Between a jar's clamp lever and its lid we need a tension part that hooks over the lid's nose and can be swung off it by hand. Its lower end turns in two wire eyes on the lever, each of 2.9 mm bore; their outer faces are 26.5 mm apart and their inner faces 16 mm. From the axis of the eyes, the nose's dip has its floor 34.7 mm up and 2.2 mm outboard, and the nose is 19.5 mm wide. The pull is 135 N when shut and peaks at 350 N as the lever passes its dead point. It must not creep out of the eyes even when they are oily. The part is joined to the loose lever before the lever meets the glass. It gets washed, and 200,000 are made each year.

Length comes first, because it sets how hard the lid is squeezed: 35.6 mm from tips to crossbar, between centre lines. The part is a waisted U of 2.2 mm stainless spring wire 301 made on a CNC wire former. Its legs stand 31 mm apart between centres at the bottom, which leaves just over 1 mm beside each lever eye. The waist stays wider inside than the nose.

Each tip carries 175 N, 5.75 mm in from its leg. That is about 1,010 N·mm on a 1.05 mm³ section, or 960 MPa, which spring-hard wire bears.

Square tips could tilt open under that load and creep out. I bend them 8° past square so that they rise inward, and the pull then draws them further into the eyes. They can't be threaded in that way, so the loop is formed with its legs open and closed in a bench die on the loose lever.

The model, in CadQuery:

```python
"""Catch loop."""

from math import cos, radians, sin, tan
import cadquery as cq

WIRE = 2.5
CATCH_WIRE = 2.2
BEND_R = 3
SWEEP_R = 7
DEBURR = 0.3
CATCH_LENGTH = 35.6
CATCH_HOOK = 8  # the loop's tips are bent so far past square, and the pull keeps them in the lever's eyes
LEVER_Y = 12
CATCH_Y, CATCH_TIP_Y, WAIST_Y, HEAD_Y = 15.5, 7, 10.5, 18.5
WAIST_DROP, HIP_DROP = 8.5, 15  # below the crossbar


def catch_loop_path(spread=0):
    """The origin is between its tips. Until they are closed into the lever's eyes, its ends stand open by spread degrees."""
    hip_z = CATCH_LENGTH - HIP_DROP
    # Each tip rises inward through the top of its eye
    eye_y, slope = LEVER_Y - WIRE, tan(radians(CATCH_HOOK))
    c, s = cos(radians(spread)), sin(radians(spread))
    end = []
    for y in (CATCH_Y, CATCH_TIP_Y):
        dy, dz = y - CATCH_Y, (eye_y - y) * slope - hip_z
        end.append((CATCH_Y + dy * c - dz * s, hip_z + dy * s + dz * c))

    half = [(0, CATCH_LENGTH), (HEAD_Y, CATCH_LENGTH), (WAIST_Y, CATCH_LENGTH - WAIST_DROP), (CATCH_Y, hip_z), *end]
    bends = [BEND_R, BEND_R, SWEEP_R, BEND_R]
    points = [cq.Vector(y, z) for y, z in [(-y, z) for y, z in half[:0:-1]] + half]
    radii = bends[::-1] + [0] + bends

    path = cq.Workplane("YZ").moveTo(points[0].x, points[0].y)
    for before, corner, after, radius in zip(points, points[1:], points[2:], radii):
        back, ahead = (before - corner).normalized(), (after - corner).normalized()
        if radius == 0:
            path = path.lineTo(corner.x, corner.y)
            continue
        setback = radius / tan(back.getAngle(ahead) / 2)
        start, stop = corner + back * setback, corner + ahead * setback
        path = path.lineTo(start.x, start.y).tangentArcPoint((stop.x, stop.y), relative=False)
    return path.lineTo(points[-1].x, points[-1].y).wire().val()


spread = 0
path = catch_loop_path(spread)
diameter = CATCH_WIRE

wire = (
    cq.Workplane(cq.Plane(origin=path.startPoint(), xDir=(1, 0, 0), normal=path.tangentAt(0)))
    .circle(diameter / 2)
    .sweep(path, clean=False)
    .faces("%PLANE")
    .edges()
    .chamfer(DEBURR)
)

result = wire
```
